On carpet, a robot vacuum's roller should beat dirt loose as well as brush it. This part does the beating.

- It sits on an ABS tube, 20 mm across and 140.4 mm long, whose axis is 21 mm above the floor.
- Three rows of bristle tufts, 120° apart, stand on the same tube. Tufts are up to 2.4 mm thick and 5 mm apart, the first 2.5 mm from the middle and the last 2.7 mm from each end. Each row twists by 80° from the middle to either end; the ends lead.
- It must not touch hard floors. The housing has an inner radius of 22.8 mm.
- Dirt leaves through a throat 110 mm wide, centred behind the roller.
- 1,115 rpm; a jam can put 0.13 N m on a single spot.
- Hair, grit, damp crumbs.
- 100,000 a year.

Three blades fit between the three tuft rows and follow their twist. Because the ends lead, each blade works as a scoop that moves dirt toward the throat. A tip radius of 19 mm passes 2 mm above hard floors and reaches into carpet pile.

TPE flexes over cords and bonds to ABS, so I mould the blades straight on to the tube. Three rings, 1.4 mm wide, tie them together at the middle and both ends. All three blades are then one shot, and the rings just fit beside the tufts.

A blade tapers from 2 mm to 1.2 mm at its tip and stands on a foot 4.8 mm wide. A jam puts 0.13 / 0.019 = 7 N on a tip. The foot narrows to 4.5 mm where it meets the tube. If 10 mm of foot resists the jam, the bond sees about 62 / (10 × 4.5² / 6) = 1.8 MPa. Slanted fins, 1 mm high, stand on both faces. The twist asks for four mould jaws that draw crosswise.

CAD program (build123d, mm):

```python
"""Roller blade. Three chevron blades and their rings, moulded over the core (the ABS tube) in one shot, in a TPE grade that bonds to ABS.

The origin is the middle of the tube's axis, 21 mm above the floor; x runs along the axis.
"""

import math
from build123d import *

ROLLER_L = 144
CORE_R = 10
PLUG_T = 1.8
ROWS = 3
TWIST = 80
BLADE_R, BLADE_T, BLADE_TIP, BLADE_FOOT = 19, 2, 1.2, 4.8
BAND_RING_W, BAND_RING_T = 1.4, 1.3  # three rings tie the blades round the core
FIN_PITCH, FIN_LEAN, FIN_W, FIN_H = 5, 43, 2, 1  # slanted fins on the blades
FINS = ((1, 2, 4), (-1, 9.5, 9))  # face, first, count: they lean outward on the leading face, inward on the trailing one
TUFT_COUNT = 14


def symmetric(*corners):
    return [*corners, *[(-c[0], *c[1:]) for c in reversed(corners)]]


def outline(*corners):
    """A face through corners (x, y), or (x, y, radius) where one is rounded."""
    face = Face(Wire.make_polygon([c[:2] for c in corners]))
    for x, y, radius in (c for c in corners if len(c) > 2):
        face = face.fillet_2d(radius, [face.vertices().sort_by_distance((x, y, 0))[0]])
    return face if face.normal_at().Z > 0 else -face


def rod(at, d, start, end):
    return Solid.make_cylinder(d / 2, abs(end - start), Plane((*at, min(start, end))))


def grow(*solids):
    add(list(solids))


def cut(*solids):
    add(list(solids), mode=Mode.SUBTRACT)


O = (0, 0)
CORE_X = ROLLER_L / 2 - PLUG_T
BLADE_ANGLES = [360 * k / ROWS for k in range(ROWS)]


def row_angle(x):
    """How far a row stands from its mean place at x: the rows meet as chevrons in the middle."""
    return TWIST * (0.5 - abs(x) / CORE_X)


def twisted(section):
    """A section (y, z) carried along a row, from the middle to the right end."""
    stations = [Rot(row_angle(x), 0, 0) * (Plane.YZ.offset(x) * section.outer_wire()) for x in (k * CORE_X / (2 * TUFT_COUNT) for k in range(2 * TUFT_COUNT + 1))]
    first, *others = [Solid.make_loft(stations[2 * k:2 * k + 3]) for k in range(TUFT_COUNT)]
    return first.fuse(*others)


def blade_fin(x, face):
    """A slanted fin that starts at x, on a blade's leading (1) or trailing (-1) face."""
    profile = ((-FIN_W / 2 - 0.4, -0.3), (-FIN_W / 4, FIN_H), (FIN_W / 4, FIN_H), (FIN_W / 2 + 0.4, -0.3))
    low, high, sections = CORE_R + 0.2, BLADE_R - 0.4, []
    for r in (low, (low + high) / 2, high):
        at = x + face * (r - CORE_R) * math.tan(math.radians(FIN_LEAN))
        skin = (BLADE_T + (BLADE_TIP - BLADE_T) * (r - CORE_R) / (BLADE_R - CORE_R)) / 2
        helix = r * math.radians(TWIST) / CORE_X
        sections.append(Rot(row_angle(at), 0, 0) * Wire.make_polygon([(at + u, -face * (skin + h) - helix * u, -r) for u, h in profile]))
    return Solid.make_loft(sections)


def blade_body():
    """The blades and their rings, solid where the core will lie."""
    section = outline(*symmetric((BLADE_FOOT / 2 - 0.3, 1 - CORE_R), (BLADE_FOOT / 2, -CORE_R - 0.5), (BLADE_T / 2, -CORE_R - 1.1), (BLADE_TIP / 2, -BLADE_R)))
    blade = twisted(section).fuse(*[blade_fin(first + k * FIN_PITCH, face) for face, first, count in FINS for k in range(count)])
    with BuildPart() as blades:
        grow(*[Rot(a, 0, 0) * blade for a in BLADE_ANGLES])
        grow(*[Plane.YZ * rod(O, 2 * (CORE_R + BAND_RING_T), *span) for span in ((0, BAND_RING_W / 2), (CORE_X - BAND_RING_W, CORE_X))])
        mirror(about=Plane.YZ)
    return blades.part


with BuildPart() as blades:
    add(blade_body())
    cut(Plane.YZ * rod(O, 2 * CORE_R, -ROLLER_L, ROLLER_L))

result = blades.part
```
